We need the bottom plate of a delivery robot, joining running gear, 2.8 kg battery and covers. Datum: floor midway between the drive wheels, y rearward.

- Underside at z 30.
- M6 pillars stand at (±60, -112), (±70, 112) and (±93.8, -73 and -57).
- Battery holders: M4 at (±73, 66) and (±25, 7.5 and 216.5).
- Cover skirts: M4 at z 44. Inner faces at y ±230 (x ±74) and, at the rear sides, x ±195 (y 94), leaning 3 degrees. The front sides are held elsewhere.
- Tyres: 173 diameter, x 145 to 191, swinging 11 up and 8 back, or 5 down and 5 forward.
- Casters sweep 60 mm round (±125, ±160); the front pair also shifts 6 forward and 20 back.
- Axle clamps, 30 × 46 at (±120, 0), go in from below.
- Charging shoe below: 2.9 mm tapping screws at (±11, -195), terminals rising at (±9, -211).
- Wheel driver above: its four screws, at (±43.5, -200 and -114), are turned from below through the plate.
- Charging cable: runs along y over the plate, tied to it at (0, -150), (-55, -40) and (-92, 20).

Indoors, 2,000 a year.

The plate has to join points spread over the whole base while wheels take most of its corners. It is 3 mm galvanised steel, laser-cut with bent-up tabs.

The outline is a cross: a middle about 207 mm long and a 168 wide tongue to both ends. Caster cut-outs have a 63 mm radius, 3 more than the sweep, and the front ones are stretched by the 26 mm of shift. A slot lets the shoe's terminals pass untouched. The tyre notches start at x 141, 4 mm off the tyres, and run out to the front because a dropped wheel reaches furthest that way. Smaller notches let the axle clamps in with 3 mm round them.

Six tabs, 20 wide and 22 high, take the covers. The two at the rear sides are turned 3 degrees, so they lie flat on the leaning skirt. Pressed nuts go into the M4 holes, since nobody can hold a nut behind a closed cover.

The model, in build123d:

```python
"""Chassis pan."""

import math
from functools import cache
from build123d import *

WIDTH = 420
LENGTH = 490
SIDE, END = WIDTH / 2, LENGTH / 2
WALL = 3
DRAFT = 0.6
SHUT_OFF = 3
SLOPE, SHUT_SLOPE = math.tan(math.radians(DRAFT)), math.tan(math.radians(SHUT_OFF))
CLEARANCE = 30
SKIRT_INSET = 12
PAN_Z, PAN_T = CLEARANCE, 3
CLEAR = {3: 3.4, 4: 4.5, 5: 5.5, 6: 6.6, 8: 9}
CLINCH = {3: 4.2, 4: 5.4, 5: 6.4, 6: 8.7}
FOAM_GAP = 2
COVER_SCREW_Z, COVER_SCREW_X, COVER_SCREW_Y = 44, 74, 94
TRACK = 336
TYRE_W = 46
CASTER_X = 125
CASTER_Y = 160
CASTER_D = 75
CASTER_TRAIL = 22
CASTER_SWING = (-6, 20)  # how far the front casters' sweep shifts along y, at the plate's height, as they swing with the drive wheels
CARRIER_X = 120
PIVOT_Y = -65
CARRIER_W = 30
CLAMP_L = 46
PIVOT_PILLAR = (20, 30)
PILLAR_SCREW_Y = 8
PIVOT_ROOM = CARRIER_W / 2 + 1.2
PIVOT_PILLAR_X = CARRIER_X - PIVOT_ROOM - PIVOT_PILLAR[0] / 2
PILLAR_SCREWS = [(s * PIVOT_PILLAR_X, PIVOT_Y + t * PILLAR_SCREW_Y) for s in (-1, 1) for t in (-1, 1)]
PAN_END = 224
LOW_PILLAR_X = (60, 70)
LOW_PILLAR_Y = 112
LOW_PILLARS = [(s * x, t * LOW_PILLAR_Y) for s in (-1, 1) for t, x in zip((-1, 1), LOW_PILLAR_X)]
BATTERY = (116, 180, 62)
BATTERY_Y = 112
STRAP_Y, STRAP_SCREW_X, STOP_SCREW, STOP_OFF = 66, 73, (25, 12.5), BATTERY[1] / 2 + FOAM_GAP
BATTERY_SCREWS = [(s * STRAP_SCREW_X, STRAP_Y) for s in (-1, 1)] + [(s * STOP_SCREW[0], BATTERY_Y + t * (STOP_OFF + STOP_SCREW[1])) for t in (-1, 1) for s in (-1, 1)]
DRIVER_SCREWS = [(s * 43.5, y) for s in (-1, 1) for y in (-200, -114)]
SHOE_SCREW = (11, -195)
CONTACT_STUD = (9, -211)
PAN_TIES = [(0, -150, 90), (-55, -40, 90), (-92, 20, 90)]  # x, y and the cable's heading
Y = Vector(0, 1, 0)
Z = Vector(0, 0, 1)
CUT = Mode.SUBTRACT
BOTH = (-1, 1)


def four(x, y):
    """The corners of a centred pattern."""
    return [(s * x, t * y) for s in BOTH for t in BOTH]


def pegs(points, way, d, length, flare=0, mode=Mode.ADD):
    """A cylinder from each point along way; flare widens it by that angle."""
    far = d / 2 + length * math.tan(math.radians(flare))
    planes = [Plane(p, z_dir=way) for p in points]
    add([Solid.make_cone(d / 2, far, length, p) if flare else Solid.make_cylinder(d / 2, length, p) for p in planes], mode=mode)


def holes(points, way, d, depth, flare=0):
    pegs(points, way, d, depth, flare, CUT)


def obround(plane, w, h, middles, turn=0):
    with BuildSketch(plane) as s:
        with Locations(*middles):
            SlotOverall(w, h, rotation=turn)
    return s.sketch


def outline(plane, points, r=0):
    """A polygon, counter-clockwise whichever way it is given, with all its corners rounded."""
    if sum(a[0] * b[1] - a[1] * b[0] for a, b in zip(points, [*points[1:], points[0]])) < 0:
        points = points[::-1]
    with BuildSketch(plane) as s:
        Polygon(*points, align=None)
        if r:
            fillet(s.vertices(), r)
    return s.sketch


def pierce(points, d, t, z=0):
    """Holes through a level plate."""
    holes([(x, y, z) for x, y in points], Z, d, t)


def flange(corner, out, up, length, height, t):
    """Bends a leg up from a plate's edge, inside radius t, with its reliefs. corner: the middle of the outer, sharp corner."""
    side = out.cross(up)
    plane = Plane(corner, x_dir=out, z_dir=side)
    extrude(outline(plane, [(-3 * t, 0), (t, 0), (t, t), (-3 * t, t)]), amount=length / 2 + 1.5 * t, both=True, mode=CUT)
    with BuildSketch(plane) as section:
        Polygon((-3 * t, 0), (0, 0), (0, height), (-t, height), (-t, t), (-3 * t, t), align=None)
        fillet(section.vertices().sort_by_distance((0, 0, 0))[0], 2 * t)
        fillet(section.vertices().sort_by_distance((-t, t, 0))[0], t)
    extrude(section.sketch, amount=length / 2, both=True)


def tie_bridges(ties, t):
    """Two slots with a bar between them, for a cable tie."""
    for x, y, heading in ties:
        aside = Y.rotate(Axis.Z, heading) * 4.5
        extrude(obround(Plane.XY, 9, 4.2, [(x + s * aside.X, y + s * aside.Y) for s in BOTH], heading), amount=t, mode=CUT)


def base_half_width(inset, y):
    return SIDE + 1 - inset - abs(y) * SLOPE


def skirt_seats(depth, z):
    """(point, outward way) at each side screw of the covers, depth inside the skirt's face."""
    seats = [(Vector(s * base_half_width(SKIRT_INSET, COVER_SCREW_Y), t * COVER_SCREW_Y, z), Vector(s, t * SHUT_SLOPE).normalized()) for s, t in four(1, 1)]
    return [(point - out * depth, out) for point, out in seats]


PAN_TAB_W, PAN_TAB_Y, KEY_HOLE, TYRE_NOTCH_Y = 20, END - SKIRT_INSET - WALL, 10, 80


@cache
def make_chassis_pan():
    """z = 0 is its underside, 30 above the floor. Its side tabs lie flat against the rear cover's skirt."""
    seat, out = skirt_seats(WALL + 3 * PAN_T, 0)[-1]
    corner = seat + Z.cross(out) * PAN_TAB_W / 2
    with BuildPart() as p:
        with BuildSketch() as blank:
            Rectangle(2 * (corner.X + PAN_T), 2 * corner.Y)
            Rectangle(2 * COVER_SCREW_X + PAN_TAB_W, 2 * PAN_END - 1)
            sweep = 2 * CASTER_TRAIL + CASTER_D + 7
            with Locations(*[(s * CASTER_X, CASTER_Y) for s in BOTH]):
                Circle(sweep / 2, mode=CUT)
            with Locations(*[(s * CASTER_X, sum(CASTER_SWING) / 2 - CASTER_Y) for s in BOTH]):
                SlotCenterToCenter(CASTER_SWING[1] - CASTER_SWING[0], sweep, rotation=90, mode=CUT)  # the front casters swing with the drive wheels
            with Locations(*[(s * WIDTH / 2, TYRE_NOTCH_Y) for s in BOTH]):
                RectangleRounded(WIDTH - TRACK + TYRE_W + 8, END, 16, align=(Align.CENTER, Align.MAX), mode=CUT)  # open to the front, where a dropped wheel reaches furthest
            fillet([blank.vertices().sort_by_distance((s * TRACK / 2, -TYRE_NOTCH_Y, 0))[0] for s in BOTH], 6)
            with Locations((-WIDTH / 2, 0), (WIDTH / 2, 0)):
                RectangleRounded(WIDTH - 2 * CARRIER_X + CARRIER_W + 6, CLAMP_L + 6, 6, mode=CUT)  # the axle clamps go in from below
            with Locations((0, CONTACT_STUD[1])):
                SlotOverall(32, 13, mode=CUT)
        extrude(amount=PAN_T)
        up = COVER_SCREW_Z - PAN_Z
        for seat, out in skirt_seats(WALL, 0)[1::2] + [(Vector(s * COVER_SCREW_X, t * PAN_TAB_Y), t * Y) for s, t in four(1, 1)]:
            flange(seat, out, Z, PAN_TAB_W, up + 8, PAN_T)
            holes([seat + Z * up], -out, CLINCH[4], PAN_T)
        pierce(PILLAR_SCREWS + LOW_PILLARS, CLEAR[6], PAN_T)
        pierce(BATTERY_SCREWS, CLINCH[4], PAN_T)
        pierce(DRIVER_SCREWS, KEY_HOLE, PAN_T)  # for a key to the wheel driver's screws
        pierce([(s * SHOE_SCREW[0], SHOE_SCREW[1]) for s in BOTH], CLEAR[3], PAN_T)
        tie_bridges(PAN_TIES, PAN_T)
    return p.part


result = make_chassis_pan()
```
